Please close a 120 mm round assembly opening in an upright 8 mm frame plate. Behind it run a pallet shuttle's lift chains or its battery, and fingers and pallet splinters must stay out while the lifting deck is up.

Take the opening's centre as datum. The frame plate reaches 77 mm below it and 87 mm above. The deck's lip moves up and down 6 mm outboard of the plate's face. Lowered, it reaches down to 42 mm above the centre, and a sagging pallet can lean it 2.3 mm inward. The lip must never touch the cover or its fasteners.

A driver can come only from outboard, through two 16 mm holes in the shuttle's flank, level with the centre and 68 mm each side of it. The frame plate is tapped M4 in line with them. The cover comes off rarely, for chain work. Each vehicle has two, so 400 a year.

The lip decides the thickness. With 2 mm sheet, 4 mm remains between cover and lip, and 1.7 mm when the lip leans 2.3 mm, less the paint. A 4 mm cover would be touched.

Screw heads would stand in the same gap, so the two M4 screws sit at mid-height, 68 mm each side of the centre. There they are 42 mm below the lip's lowest edge, and in line with the driver holes.

The blank is 150 x 134 mm with 8 mm corners. It laps the opening by 7 mm above and below and by 15 mm at the sides, where the screws need the room. It is laser-cut from S235 and powder coated. Flat sheet is stiff enough over 120 mm against fingers and splinters.

CAD program (FreeCAD, mm):

```python
"""Window cover. Keeps fingers and splinters from the chains and the battery while the decks are up."""

import FreeCAD as App
import Part
from FreeCAD import Vector

SIDE_COVER_T = 2
WINDOW_COVER, WINDOW_SCREWS = (150, 134), [(-68, 0), (68, 0)]
CLEAR = {3: 3.4, 4: 4.5, 5: 5.5, 6: 6.6, 8: 9, 10: 11}


def holes(shape, d, places):
    """Holes right through the part in hand."""
    z = shape.BoundBox.ZMin - 1
    depth = shape.BoundBox.ZLength + 2
    return shape.cut([Part.makeCylinder(d / 2, depth, Vector(x, y, z)) for x, y in places])


size = WINDOW_COVER
t = SIDE_COVER_T
radius = 8
d = CLEAR[4]
places = WINDOW_SCREWS

plate = Part.makeBox(size[0], size[1], t, Vector(-size[0] / 2, -size[1] / 2, 0))
corners = [e for e in plate.Edges if e.BoundBox.ZLength > t / 2]
plate = plate.makeFillet(radius, corners)
plate = holes(plate, d, places)

result = plate
Part.show(result)
```
